This gear links two planes of a small gearbox in a walking toy. It spins on a fixed 2 mm steel pin at about 770 rpm in either direction, with grease.

Positions are along the pin, from the gearbox's middle plane. An acetal pinion of 12 teeth, 11 mm away, drives it. That pinion's teeth lie between -2.8 and 2 mm. It is one piece with a crown gear 16.8 mm across, whose teeth reach up to -1.65, and this gear must stay clear of them. It must turn an acetal wheel of 36 teeth, 12 mm away, with teeth from 5.8 to 8.2. Module is 0.5 and the pressure angle 20 degrees. The driving pinion's profile is shifted out by 0.3 of the module and the 36-tooth wheel's in by as much, and each mesh has 0.08 mm of backlash, half of it taken from each gear's teeth. The input step is 2.67 to 1 and the output step 3 to 1.

Fixed bosses stand at -2.6 and 8.8. The 36-tooth wheel needs up to 36 mN m at a stall. Make 200,000 a year.

Both neighbours are acetal, so this gear is moulded in nylon 6, because unlike plastics wear each other less. The steps call for 32 teeth in and 12 out.

The input comes near the middle plane and the output leaves 7 mm further along, so the pinion is long. The 32-tooth wheel is 2.4 mm wide, from -1.2 to 1.2, well inside its driver's face. The 12 teeth run on from there to 8.6, past the far side of the wheel they drive.

At a stall the small teeth carry 36 / 9 = 4 N. Over 2.4 mm that is 4 / (2.4 x 0.5 x 0.3) = 11 MPa, which is light for nylon. A 4.2 mm hub reaches back to -2.4, so the gear is guided over 11 mm and has 0.2 mm free at each end. The bore narrows to 2.1 mm at mid-length, where two core pins meet.

The part in CadQuery (millimetres):

```python
"""Second gear."""

import math
import cadquery as cq

FINE_DRAFT = 0.6
MODULE, BACKLASH, SHIFT = 0.5, 0.08, 0.3
SMALL_TEETH = 12
SECOND_TEETH = 32
AXLE_BORE = 2.1
GEAR_HUB = 4.2


def polar(radius, angle):
    return radius * math.cos(math.radians(angle)), radius * math.sin(math.radians(angle))


def slope(angle):
    return math.tan(math.radians(angle))


def spur(teeth, start, end):
    """An involute wheel with a tooth on +X; pinions are shifted out and wheels in."""
    small, pitch, angle = teeth <= SMALL_TEETH, MODULE * teeth / 2, math.radians(20)
    shift = SHIFT if small else -SHIFT
    base, root, tip = pitch * math.cos(angle), pitch + MODULE * (shift - 1.25), pitch + MODULE * (shift + (0.85 if small else 1.1))

    def involute(a):
        return math.tan(a) - a

    def half(r):
        return math.degrees((math.pi / 2 + 2 * shift * math.tan(angle) - BACKLASH / 2 / MODULE) / teeth + involute(angle) - involute(math.acos(min(base / r, 1))))

    def at(r, side, k):
        return polar(r, k * step + side * half(r))

    middle, step = (base + tip) / 2, 360 / teeth
    wheel = cq.Workplane("XY", origin=(0, 0, start)).moveTo(*at(root, -1, 0))
    for k in range(teeth):
        if k:
            wheel = wheel.lineTo(*at(root, -1, k))
        wheel = (
            wheel.lineTo(*at(base, -1, k))
            .threePointArc(at(middle, -1, k), at(tip, -1, k))
            .lineTo(*at(tip, 1, k))
            .threePointArc(at(middle, 1, k), at(base, 1, k))
            .lineTo(*at(root, 1, k))
        )
    return wheel.close().extrude(end - start)


def axle_bore(start, end):
    """Cored from both ends, so that it is narrowest in the middle."""
    middle = (start + end) / 2
    mouth = AXLE_BORE / 2 + (end - middle) * slope(FINE_DRAFT)
    return (
        cq.Workplane("XZ")
        .polyline([(0, start), (mouth, start), (AXLE_BORE / 2, middle), (mouth, end), (0, end)])
        .close()
        .revolve(360, (0, 0), (0, 1))
    )


start, end = -2.4, 8.6
hub = cq.Workplane("XY", origin=(0, 0, start)).circle(GEAR_HUB / 2).extrude(-start)

result = (
    spur(SECOND_TEETH, -1.2, 1.2)
    .union(spur(SMALL_TEETH, 1.2, end))
    .union(hub)
    .cut(axle_bore(start, end))
)
```
